Two steel doors of up to 12 kg each hang side by side in the stainless front of a solvent dryer, on screws at sill and head. Design the member that holds one such pair of screws. Taking the cabinet's face as datum, the front sheet's back is at 2 mm and a stainless frame plate begins at 22 mm; the posts beside them are 810 mm apart. The screws are bronze, M8, 16 mm long under the head, with axes 746 mm apart, centred, 8.5 mm behind the datum. At least 3 mm of each must stand out toward the door as its shoulder. Yearly need: 48.

The screws need thread and a firm place between two sheets, which a plain bar gives. I use 304 flat bar, 20 × 12, sawn to 810 so that it runs from post to post.

The 20 mm depth fills the gap between front sheet and frame plate. The bar can then be welded to both, and ties the front to the frame along the whole opening. Being held along its length, it does not have to carry the doors as a beam.

The 12 mm thickness is one and a half diameters of an M8 screw, and leaves 4 mm of its 16 standing out as the shoulder. The tapped holes are 746 apart and 6.5 mm from the front edge. Only 2.5 mm of metal remains there, but the front sheet lies against it. Bronze in stainless does not seize when the screws are backed out to remove a door.

The model, in CadQuery:

```python
"""Pivot bar. Sill or head of an opening, from post to post"""

import cadquery as cq

DRYER_W = 890
SKIN = 10
TUBE = 40
DRYER_SETBACK = 15  # the dryer's front rails stand behind its doors, gaskets and door frame
DOOR_GAP = 3
DRYER_SHEET_T = 2
DRYER_OPENING = 772
DOOR_FRAME_T = 3
BOX_Y = SKIN + DRYER_SETBACK
DRYER_PIVOT_IN = 10
PIVOT_Y = 8.5
PIVOT_SPAN, PIVOT_BAR_T = DRYER_OPENING - 2 * (DOOR_GAP + DRYER_PIVOT_IN), 12
PIVOT_THREAD = (8, 16)


def about(size, middle=0):
    return middle - size / 2, middle + size / 2


xs = about(DRYER_W - 2 * TUBE)
ys = (DRYER_SHEET_T, BOX_Y - DOOR_FRAME_T)
t = PIVOT_BAR_T
holes = [(u, PIVOT_Y) for u in about(PIVOT_SPAN)]

result = (
    cq.Workplane("XY")
    .moveTo(sum(xs) / 2, sum(ys) / 2)
    .rect(xs[1] - xs[0], ys[1] - ys[0])
    .pushPoints(holes)
    .circle(PIVOT_THREAD[0] / 2)
    .extrude(t)
)
```
